- Purpose: in a turbomolecular pump's stack, hold one ring of fixed vanes down and carry the next one 36 mm higher, both centred.
- Datum: pump axis, and the top of the spigot below (z = 0). That spigot has a radius of 148 and stands 2 mm above its shoulder.
- The lower vane ring lies on this spigot. Its rim is 0.6 thick and reaches radius 147.75.
- The upper vane ring rests at z = 36. The next spacer's skirt has a bore radius of 148.1 and hangs down to z = 34.3.
- Rotor blades turn inside, to radius 141.5, and may swing 0.5 mm in a hot landing.
- The casing outside has a bore radius of 158, narrowing from z = 26 to 153 at z = 36.
- A spring loads the stack with 3 kN.
- Corrosive gas, up to 120 °C. 500 a year.

Two jobs, clamping and centring, must not fight each other. The inner shoulder sits at z = 0.6 and presses on the vane rim. The skirt round the spigot below ends at z = −1.7, 0.3 mm short of the shoulder there, so all of the 3 kN goes through the rim. The skirt's bore of 148.1 leaves 0.1 mm of play on the radius.

On top, a spigot of radius 148 and 2 mm height repeats the same joint for the next spacer. It spreads the load over π(148² − 143²) = 4,570 mm², or 0.7 MPa, so aluminium 6061 is ample. Nickel plating guards it from the gas.

The bore of 143 clears the blade tips by 1.5 mm. The outside radius of 152.5 leaves 1.5 mm to the casing where that narrows. The ring is turned from tube; every face is round, so no other machining is needed.

CAD program (build123d, mm):

```python
"""Upper spacer."""

from collections import namedtuple
from build123d import *

WIDE_SLIP = 0.1
THROAT_R = 143
BORE_R = 153
Stage = namedtuple("Stage", "stator row gap hub_r blades leans thicknesses vanes lean")
MIDDLE = Stage(7, 9, 2.5, 75, 40, (36, 22), (1.4, 0.7), 40, 22)
UPPER = Stage(13, 18, 2.5, 56, 24, (50, 32), (1.6, 0.8), 28, 34)
TOP = Stage(13, 24, 2.5, 45, 16, (48, 35), (1.8, 0.8), 24, 35)
TIP_R = 141.5
STATOR_R = 148
STATOR_T = 0.6
NEST, SPACER_R, TOP_SPACER_H, VENT_D = 2, 152.5, 11, 3


def stage_height(stage):
    return stage.stator + stage.row + 2 * stage.gap


def radial(a, r, z):
    """A place whose z points away from the axis and whose y points up."""
    return Rot(0, 0, a) * Pos(0, -r, z) * Rot(90, 0, 0)


def section(outside, inside=None):
    """The half section of a turned piece, solid if it has no inside profile."""
    points = outside + (inside or [(0, outside[0][1]), (0, outside[-1][1])])[::-1]
    with BuildSketch() as sketch:
        with BuildLine():
            Polyline([p[:2] for p in points], close=True)
        make_face()
        for r, z, radius in [p for p in points if len(p) == 3]:
            fillet(sketch.vertices().sort_by_distance((r, z, 0))[0], radius)
    return Plane.XZ * sketch.sketch.face()


def straight(r, z0, z1):
    return [(r, z0), (r, z1)]


def spacer_profiles(stage):
    """The skirt holds a stator and nests on the spigot below; it stops short, so that the rims are clamped."""
    foot, high = 0.3 - NEST, stage_height(stage)
    if stage is TOP:
        outside = straight(BORE_R - WIDE_SLIP, foot, TOP_SPACER_H)
    else:
        outside = straight(SPACER_R, foot, high - NEST) + straight(STATOR_R, high - NEST, high)
    return outside, straight(STATOR_R + WIDE_SLIP, foot, STATOR_T) + straight(THROAT_R, STATOR_T, outside[-1][1])


VENT = radial(0, SPACER_R, MIDDLE.stator + MIDDLE.row / 2)
stage = UPPER

with BuildPart() as spacer:
    revolve(section(*spacer_profiles(stage)), Axis.Z)
    if stage is MIDDLE:
        with Locations(VENT):  # frees the gas behind the stack
            Hole(VENT_D / 2, SPACER_R - TIP_R)

result = spacer.part
```
